One per robot, 3000 a year.

- Takes the torch-twisting drive across the wrist's bend joint, from a belt pulley outside to a mitre gear inside.
- Datum: the wrist's centre plane, z 0; z runs outward along the bend axis.
- Pulley: bore 10 mm, 13.5 wide, from z 80, with a 3 × 3 × 10 key.
- Lip seal for a 12 mm shaft, within z 72 to 79.
- Ball bearing 8 × 19 × 6 from z 64.5, and 6 × 13 × 5 from z 30. Both are tight on the shaft and slide in their bores.
- Mitre gear: apex z 45, back z 64.5 against the larger bearing; bore 8 with a flat 3.2 from the axis, set with retaining compound.
- Peak 5.5 N m, belt pull 350 N, 440 N at the gear's teeth (z 57.5), about 470 rpm, reversing.
- Runs in grease.

The bearings and the gear slide on from the inner end, so the steps fall that way: 12 mm for the seal, a 10.4 shoulder, 8 for bearing and gear, 6 at the tip. The gear's length is 7.98, so the larger bearing passes it freely and grips only on its 8.006 journal. The tip is 6.006. Both are ground to k6.

Bending peaks at the teeth, where the flat leaves a section modulus of 43 mm³. The belt gives 350 × 0.019 × 25 / 35 = 4.8 N m there and the teeth up to 3.1, so 180 MPa, with 60 MPa of shear. 42CrMo4 carries that under reversal.

The gear drives by a milled flat, as a key seat would weaken an 8 mm shaft more. The pulley's end is 9.98 mm, with room for a key seat. The pulley bears on the 12 mm step at z 80. Its face begins at 11 mm diameter, outside the 0.5 chamfer of its bore, and a 0.5 chamfer on the step would end the step's face just there, so that the two met only edge to edge. The step's chamfer is therefore 0.2: its face reaches 11.6 mm, which leaves a seat 0.3 wide. So small a chamfer doesn't lead the seal's lip on, so the seal is fitted over a thin tapered sleeve, which covers the pulley's end up to the step and comes off before the key goes in. The shaft is turned against a centre, the slender tip last.

CAD program (CadQuery, mm):

```python
"""Pivot shaft."""

import cadquery as cq

KEYS = {8: (3, 1.2), 10: (3, 1.2), 14: (5, 2), 16: (5, 2), 22: (6, 2.5)}
LEAD = 0.5  # lead-in chamfer of seats and shaft ends
PLAY = 0.04
PULLEY_Y = 80
PULLEY_W = 13.5
STEP_LEAD = 0.2  # chamfer of the step that the pulley bears on; LEAD would leave it no seat
SPUR_MODULE = 1
SPUR_TEETH = (18, 72)
COUNTER_Y = -SPUR_MODULE * sum(SPUR_TEETH) / 2
MITRE_BACK = 19.5
MITRE_FLAT = 3.2
TIP_FLOOR = COUNTER_Y + 10
SHAFT_D = 8
PIVOT_END_D = 10
JOURNAL_D, TIP_D = 8.006, 6.006  # ground to k6
RACE_686 = (6, 13, 5)
RACE_698 = (8, 19, 6)
PIVOT_SEAL = (12, 18, 3)

PULLEY_SCREW_Z = PULLEY_W / 2

PIVOT_END = PULLEY_Y + PULLEY_W
PIVOT_RACE = MITRE_BACK - COUNTER_Y
PIVOT_TIP = -TIP_FLOOR - RACE_686[2]
SHOULDER = PIVOT_RACE + RACE_698[2]
SHOULDER_D = 10.4

tip_r = TIP_D / 2
shaft_r = (SHAFT_D - PLAY / 2) / 2
journal_r = JOURNAL_D / 2
shoulder_r = SHOULDER_D / 2
seal_r = PIVOT_SEAL[0] / 2
end_r = (PIVOT_END_D - PLAY / 2) / 2

# The pulley bears on the step at PULLEY_Y, from 11 to 11.6 across
profile = [
    (0, PIVOT_TIP),
    (tip_r - LEAD, PIVOT_TIP),
    (tip_r, PIVOT_TIP + LEAD),
    (tip_r, -TIP_FLOOR),
    (shaft_r, -TIP_FLOOR),
    (shaft_r, PIVOT_RACE),
    (journal_r, PIVOT_RACE),
    (journal_r, SHOULDER),
    (shoulder_r - LEAD / 2, SHOULDER),
    (shoulder_r, SHOULDER + LEAD / 2),
    (shoulder_r, SHOULDER + 1),
    (seal_r, SHOULDER + 1),
    (seal_r, PULLEY_Y - STEP_LEAD),
    (seal_r - STEP_LEAD, PULLEY_Y),
    (end_r, PULLEY_Y),
    (end_r, PIVOT_END - LEAD),
    (end_r - LEAD, PIVOT_END),
    (0, PIVOT_END),
]
shaft = cq.Workplane("XZ").polyline(profile).close().revolve(360, (0, 0, 0), (0, 1, 0))

# flat for the mitre gear
flat_start = -TIP_FLOOR - 1
mitre_flat = (
    cq.Workplane("XY", origin=(MITRE_FLAT, 0, flat_start))
    .box(SHAFT_D / 2 - MITRE_FLAT + 0.2, 14, PIVOT_RACE - flat_start, centered=(False, True, False))
)

# key seat
key_w, key_rise = KEYS[PIVOT_END_D]
key_floor = PIVOT_END_D / 2 + key_rise - key_w
key_seat = (
    cq.Workplane("YZ", origin=(key_floor, 0, PULLEY_Y + PULLEY_SCREW_Z))
    .slot2D(7 + key_w, key_w, 90)
    .extrude(2)
)

result = shaft.cut(mitre_flat).cut(key_seat)
```
